- Foot of a robot arm; it carries the first turning joint and brings in the supply.
- Datum: the steel plate it stands on, and the joint's vertical axis. Angles count from the connector.
- Plate: M8 threads on a 162 mm circle at 45°, 135°, 225° and 315°; 8 mm dowels on the same circle at 90° and 270°.
- Joint: a 123 mm spigot enters 10 mm from the top face, 62 mm up. It has 24 radial M4 threads 5.2 mm below that face, the first at 7.5°, and a 3 mm pin at 180°, which stands out 3 mm with its axis 3 mm below that face.
- A sealing band 10 mm wide sits round this joint on 132 mm diameter.
- Connector: M20 × 1.5, axis 17 mm up, mounting face 95 mm from the joint's axis.
- Underneath: a 146 mm cover, 2 mm thick, with four M3 screws on 138 mm; nothing may touch the plate.
- Load: 540 N m, tipping or twisting. IP54.
- 400 a year.

The base is a hollow round body with a wide foot and a side boss. At 400 a year a sand casting in A356 gives that shape, and only the interfaces are machined.

The room inside narrows from 130 mm at the bottom to 119 mm under the socket, so the core is supported through the open foot. The wall is about 5 mm at mid-height.

Tipping pulls hardest along a diagonal of the bolts, to which the arm can turn: the far bolt then takes 540 / 0.162 = 3.3 kN. The bolt heads sit in counterbores on 10 mm of metal.

The socket's lip is 4.5 mm thick. 540 N m bends it with 10 MPa, or about 20 MPa if the 24 countersunk holes take half the ring.

The cover lies in a recess 4 mm deep, which also hides its screw heads. Metal on metal it would miss IP54, as splashes that creep under the foot could get in past it. So it is screwed on over an unbroken bead of neutral-cure silicone sealant that passes inside the four screws, as water can come up through their holes in the cover; the seat, 8 mm wide, leaves 2.3 mm for it there. Each time the cover has been off, it needs a fresh bead. The connector boss stands midway between two bolts, so a key reaches both.

CAD program (build123d, mm):

```python
"""Base."""

from collections import namedtuple
from dataclasses import dataclass
from math import ceil, radians, tan
from types import SimpleNamespace
from build123d import *

Bolts = namedtuple("Bolts", "count m length circle start", defaults=[0])
SEAT = 0.01
CLOSE = 0.01
EDGE = 0.5  # lead-in chamfer
GAP = 0.5  # between the two sides of a seam
PITCH = {2: 0.4, 3: 0.5, 4: 0.7, 5: 0.8, 6: 1, 8: 1.25}
CLEARANCE = {2: 2.4, 3: 3.4, 4: 4.5, 5: 5.5, 6: 6.6, 8: 9}
HEAD = {2: 3.8, 3: 5.5, 4: 7, 5: 8.5, 6: 10, 8: 13}
DRILL_POINT = 140
BASE_D, BASE_H, FOOT_H, FOOT_GRIP = 188, 62, 17, 10
FOOT_BOLTS = Bolts(4, 8, 20, 162, 45)
FOOT_DOWEL = 8
COVER_D, COVER_T, COVER_RECESS, COVER_SCREWS = 146, 2, 4, Bolts(4, 3, 6, 138, 45)  # on a bead of sealant, inside the screws
BOSS_W, BOSS_END, CONNECTOR_Z, CONNECTOR_THREAD = 32, 95, 17, (20, 1.5)
BAND_T = 2
BAND_GRIP = 1.2
KEY_TURN = 180
KEY_NOTCH = (3.04, 5)
LIP, HUB_L, SEAL_W, SPRING_H, PILOT_L = 2, 2, 4, 1.5, 1
SHIM_T = 0.2
BRAKE_GRIP = 7
CODE_H = 3.5
CODE_GAP = 0.5
STUD = 5
DOWEL_D = 3
LONG_DOWEL_L = 16
PIN_L = 8
LARGE_CORE = dict(
    core="Large", tube_d=20, tube_bore=18, shaft_bore=22.5, journal=35, flats=32, rotor_seat=38, cam_bolts=Bolts(6, 3, 12, 28.5),
    ball=("6807", 35, 47, 7), ball_at=5, nest=5, tube_ball=("6704", 20, 27, 4), cam_hub=40, shaft_seal=47, tube_seal=26,
    brake_d=66, brake_circle=57, code_d=44, post_circle=73, window=(24, 27.5, 38), sink=(20, 40),
    board_d=96, r_flat=40.5, link="Large link", motor="Large motor", r_pins=13.2, link_aside=0, motor_aside=0,
    branch_bus=(29.5, 15), shaft_link=(-19, 35), shaft_bus=(-10, 20), tie=(23, 47), wire_d=2.7, bend=6.8,
)


def joint_size(**sizes):
    """A joint's sizes and levels. z runs from the output to the cap, 0 on the axis of the branch, which points along x."""
    j = SimpleNamespace(**sizes)
    j.groove = j.d - 4
    j.band_d = j.groove - BAND_GRIP + 2 * BAND_T
    j.branch = j.d / 2 + 2 + j.band
    j.bore = j.d - 2 * j.wall
    j.land = j.roller_pitch - 6  # under the output seal
    j.across = j.flats - 0.15  # the shaft's flats, on which the brake disc slides
    j.code_seat = j.journal - 1
    j.ball_seat = j.ball[2] - 2 * SEAT  # M6 in aluminium
    j.lip = j.gear_d - 2 * CLOSE  # of the gear plate, a transition fit on the circular spline
    j.reader_d = j.code_d + 3
    j.seam_at = j.band / 2 + 0.2
    j.seam = j.seam._replace(start=180 / j.seam.count)
    j.z_face = 1 - j.neck  # inner ring of the output bearing
    j.z_tube = j.z_face + HUB_L + 1.5
    j.z_seat = j.z_face + j.roller_w
    j.z_cup = j.z_seat - j.cup_sunk
    j.z_shim = j.z_cup - SHIM_T
    j.z_gear = j.z_cup + j.cup  # back of the circular spline
    j.z_ledge = j.z_gear - j.gear_w
    j.z_bulkhead = j.z_gear - LIP
    j.z_plate = j.z_gear + j.plate_t
    j.z_carrier = j.z_plate - j.spigot
    j.z_flange = j.z_carrier + j.carrier_t
    j.z_ball = j.z_gear + j.ball_at
    j.z_cam = j.z_gear - 1 - j.cam_w
    j.z_shaft = j.z_cam + j.cam_bolts.length / 2
    j.z_stack = j.z_plate + 1 + j.turns
    j.z_roof = j.z_stack + j.stack + j.turns + 1
    j.z_wall = j.z_roof - j.nest  # the rear bearing reaches in under the coils' ends
    j.z_brake = j.z_wall + j.ball[3] + 2 * SPRING_H
    j.z_back = j.z_brake + PILOT_L  # of the stator carrier
    j.z_reader = j.z_brake + j.brake_h
    j.z_end = j.z_reader + CODE_GAP + CODE_H  # of the rotor shaft
    j.z_tube_seal = j.z_end - j.tube_ball[3] - GAP - SEAL_W
    j.z_code = j.z_end + CODE_GAP + CODE_H
    j.z_board = j.z_back + j.post
    j.z_boss = j.z_flange + j.pillar
    j.collar = j.tube_d + 2  # of the cable liner
    j.brake_bolts = Bolts(3, 3, BRAKE_GRIP + STUD, j.brake_circle, 60)
    j.reader_screws = Bolts(3, 3, 6, j.brake_circle)
    j.sink_bolts = Bolts(2, 3, j.post, 0)
    j.posts = Bolts(4, 3, 6, j.post_circle, 45)
    j.pillars = Bolts(4, 3, 6, j.roller_bolts.circle, 45)
    j.dowel = Bolts(1, DOWEL_D, LONG_DOWEL_L, j.carrier_bolts.circle, 180)
    j.flange_pin = Bolts(1, DOWEL_D, PIN_L, j.flange_bolts.circle)
    return j


SHOULDER = joint_size(
    name="Shoulder", d=136, neck=85, top=76, rim=51.5, band=10, cap_edge=4.5, well=7.5,
    wall=4, cap_wall=2.5, socket=123, seam=Bolts(24, 4, 12, 0), flange_rim=14, flange_t=7, flange_bolts=Bolts(12, 5, 16, 78, 15),
    roller_d=126, roller_w=22, roller_t=17, roller_pitch=96, hub=56, roller_bolts=Bolts(16, 4, 25, 118), roller_seal=105,
    gear=32, ratio=120, gear_d=110, gear_w=17, pitch_d=81, cup=42, cup_sunk=3, cup_bore=26, cup_boss_d=52, cup_boss=5, cam_w=12,
    cup_bolts=Bolts(8, 8, 16, 40), gear_bolts=Bolts(16, 5, 25, 100), cup_room=86,
    plate_t=9, register=109, spigot=2.5, carrier_d=110, carrier_t=4.5, carrier_bolts=Bolts(16, 4, 20, 119, 11.25),
    stator_d=104, gap_d=66, stack=28, turns=5, brake_h=18, post=30, pillar=80,
    motor_nm=(4.3, 7.6), brake_nm=4.5, rated=330, peak=430, speed=120, **LARGE_CORE,
)


class Round(float):
    """A corner's radius; a plain number there is a chamfer."""


def section(*corners):
    """Half section of a turned shape, from corners (diameter, z) or (diameter, z, chamfer or Round)."""
    points = [Vector(c[0] / 2, c[1]) for c in corners]
    ends = []
    for k, (here, corner) in enumerate(zip(points, corners)):
        size = corner[2] if len(corner) > 2 else 0
        back, on = (points[k - 1] - here).normalized(), (points[(k + 1) % len(points)] - here).normalized()
        reach = size / tan(radians(back.get_angle(on) / 2)) if isinstance(size, Round) else size
        ends.append((here + back * reach, here + on * reach, -back, size))
    with BuildSketch(Plane.XZ) as sketch:
        with BuildLine():
            for k, (enter, leave, heading, size) in enumerate(ends):
                if (enter - ends[k - 1][1]).length > 1e-6:
                    Line(ends[k - 1][1], enter)
                if isinstance(size, Round):
                    TangentArc(enter, leave, tangent=heading)
                elif size:
                    Line(enter, leave)
        make_face()
    return sketch.sketch.face()


def angles(bolts):
    return [bolts.start + 360 * k / bolts.count for k in range(bolts.count)]


def above(bolts, z):
    """Places on a bolt circle, looking along +z."""
    return [Rot(0, 0, a) * Pos(bolts.circle / 2, 0, z) for a in angles(bolts)]


def below(bolts, z):
    return [at * Rot(180, 0, 0) for at in above(bolts, z)]


def outward(d, z, angle=0):
    return Rot(0, 0, angle) * Pos(d / 2, 0, z) * Rot(0, 90, 0)


def around(bolts, d, z):
    return [outward(d, z, a) for a in angles(bolts)]


@dataclass
class Holes:
    """Like holes. Each place is a mouth, with z pointing out of the metal."""

    places: list
    d: float
    depth: float
    through: bool = False
    thread: tuple = ()  # diameter, pitch, depth
    counterbore: tuple = ()  # diameter, depth
    countersink: float = 0
    reamed: bool = False


def clear(places, m, depth, **more):
    return Holes(places, CLEARANCE[m], depth, True, **more)


def sunk(places, m, depth):
    return clear(places, m, depth, countersink=2.24 * m + 0.4)


def counterbored(places, m, depth, grip):
    return clear(places, m, depth, counterbore=(HEAD[m] + (1 if m > 4 else 0.5), depth - grip))


def tapped(places, m, engaged):
    depth = ceil(2 * (engaged + 1.5 * PITCH[m])) / 2
    return Holes(places, m - PITCH[m], depth + ceil(5 * PITCH[m]) / 2, thread=(m, PITCH[m], depth))


def tapped_through(places, m, depth, pitch=None, **more):
    pitch = pitch or PITCH[m]
    return Holes(places, m - pitch, depth, True, (m, pitch, depth), **more)


def drill(*sets):
    """Cuts the holes into the piece that is being built."""
    for h in sets:
        lead, end = 2, -h.depth - 0.6 * h.through
        core = h.d - 0.2 * (h.reamed and not h.through)
        d, full = (h.thread[0], -h.thread[2]) if h.thread else (h.d, end + h.reamed)
        if h.counterbore:
            wall = [(h.counterbore[0], lead), (h.counterbore[0], -h.counterbore[1]), (d, -h.counterbore[1])]
        elif h.countersink:
            wall = [(h.countersink + 2.4, 1.2), (d, (d - h.countersink) / 2)]
        else:
            wall = [(d, 0.1)]
        if h.through:
            wall += [(d, end), (0, end)]
        else:
            wall += [(d, full), (core, full)] * (d > core) + [(core, end), (0, end - core / 2 / tan(radians(DRILL_POINT / 2)))]
        tool = Solid.revolve(section((0, wall[0][1]), *wall), 360, Axis.Z)
        add([at * tool for at in h.places], mode=Mode.SUBTRACT)


def socket_corners(j, z, sign=1):
    """The outer half of a seam, from the band's groove over its end face at z to the socket's floor."""
    floor = z - sign * j.band
    return [(j.groove, floor), (j.groove, z), (j.socket, z, EDGE), (j.socket, floor)]


def socket_holes(j, frame):
    """frame: on the socket's end face, z pointing out of it."""
    return sunk([frame * at for at in around(j.seam, j.groove, -j.seam_at)], j.seam.m, (j.groove - j.socket) / 2)


def key_notch(j):
    """Cuts through the socket's lip, from its end face at z = 0"""
    width, depth = KEY_NOTCH
    with BuildPart() as notch:
        with BuildSketch():
            with PolarLocations((j.groove + j.socket) / 4, 1, KEY_TURN):
                Rectangle((j.groove - j.socket) / 2 + 1, width)
        extrude(amount=depth, both=True)
    return notch.part


def base_skin():
    j = SHOULDER
    return [(BASE_D, 0), (BASE_D - 1, FOOT_H, Round(4)), (j.d + 7, FOOT_H + 1, Round(8)), (j.d - 2, BASE_H - j.band)]


def base_room():
    j = SHOULDER
    return [(j.socket - 4, BASE_H - j.band), (j.socket + 7, 30), (j.socket + 7, COVER_RECESS)]


def base_section():
    return section((COVER_D + 1, 0, EDGE), *base_skin(), *socket_corners(SHOULDER, BASE_H), *base_room(), (COVER_D + 1, COVER_RECESS))


def base_boss(end=BOSS_END, low=0):
    r = BOSS_W / 2
    with BuildPart() as boss:
        with BuildSketch(Plane.YZ.offset(SHOULDER.d / 2)):
            with Locations((0, (low + CONNECTOR_Z + r) / 2)):
                arch = Trapezoid(BOSS_W + 1 - 2 * low * tan(radians(2)), CONNECTOR_Z + r - low, 88)
            fillet(arch.vertices().group_by(Axis.Y)[-1], r - 1)
        extrude(amount=end - SHOULDER.d / 2)
    return boss.part


def base_holes():
    return [
        counterbored(above(FOOT_BOLTS, FOOT_H + 9), FOOT_BOLTS.m, FOOT_H + 9, FOOT_GRIP),
        Holes(below(Bolts(2, FOOT_DOWEL, 0, FOOT_BOLTS.circle, 90), 0), FOOT_DOWEL, 10, reamed=True),
        tapped(below(COVER_SCREWS, COVER_RECESS), 3, COVER_SCREWS.length - COVER_T),
        tapped_through([outward(2 * BOSS_END, CONNECTOR_Z)], CONNECTOR_THREAD[0], 31, CONNECTOR_THREAD[1]),
        socket_holes(SHOULDER, Pos(0, 0, BASE_H)),
    ]


with BuildPart() as base:
    add(base_boss())
    revolve(section((0, 0), (COVER_D + 2, 0), (COVER_D + 2, COVER_RECESS), (0, COVER_RECESS)), Axis.Z, mode=Mode.SUBTRACT)
    revolve(Rot(0, 0, 180) * base_section(), Axis.Z)
    add(Pos(0, 0, BASE_H) * key_notch(SHOULDER), mode=Mode.SUBTRACT)
    drill(*base_holes())

result = base.part
```
